A power thyristor has a copper base and a thin steel cap, and the joint between them must stay gas-tight for 20 years. This ring makes that joint possible. Datum: the base's upper face.

- Below: flat copper face, 26.85 mm across flats, with a central collar 21.6 mm across and 2 mm high.
- Above: steel cap flange, 1 mm thick, 26.4 mm outside; its underside is flat from 24.8 mm diameter outwards and starts 1.1 mm above the datum.
- The collar must still reach into the cap to centre it.
- The cap is welded on in one stroke, with solder that melts at 300 °C and silicone already inside.
- A 40 N side pull acts 31 mm above the datum.
- Quantity: 50,000 a year.

Copper draws heat out of a weld, so the cap needs steel to weld to. A DC01 ring, brazed to the base beforehand, provides it.

To keep the stack inside cool, the weld must be short and local. A ridge does that by gathering the current: 0.3 mm high, with a crest 0.2 mm wide at 25.4 mm diameter, fully under the flat part of the flange. With the 0.8 mm ring it meets the flange at 1.1 mm.

The ring is blanked oversize, coined, then pierced and trimmed. Coining a groove about 1.2 mm wide and 0.2 mm deep just inside the ridge pushes metal up into it; the two sections are nearly equal, about 0.12 mm² each.

The 21.8 mm bore leaves 0.1 mm a side on the collar. The outside, 26 mm, stays within the base's flats.

The part in OpenSCAD (millimetres):

```openscad
// Weld ring.

$fn = 96;

collar_d = 21.6;
ring_d = 26;
ring_t = 0.8;
ring_bore = collar_d + 0.2;

// weld projection
ridge_d = 25.4;
ridge_h = 0.3;
ridge_crest = 0.2;

// coining it drives the metal up into the ridge
groove_d = 24.4;
groove_w = 1;
groove_h = 0.2;

// The ridge is drawn at its full height; the weld forges it down by 0.2
ridge = ridge_d / 2;
crest = ring_t + ridge_h;

module ring() {
    rotate_extrude()
        polygon([
            [ring_bore / 2, 0],
            [ring_d / 2, 0],
            [ring_d / 2, ring_t],
            [ridge + ridge_crest / 2, crest],
            [ridge - ridge_crest / 2, crest],
            [groove_d / 2, ring_t - groove_h],
            [groove_d / 2 - groove_w, ring_t],
            [ring_bore / 2, ring_t]
        ]);
}

ring();
```
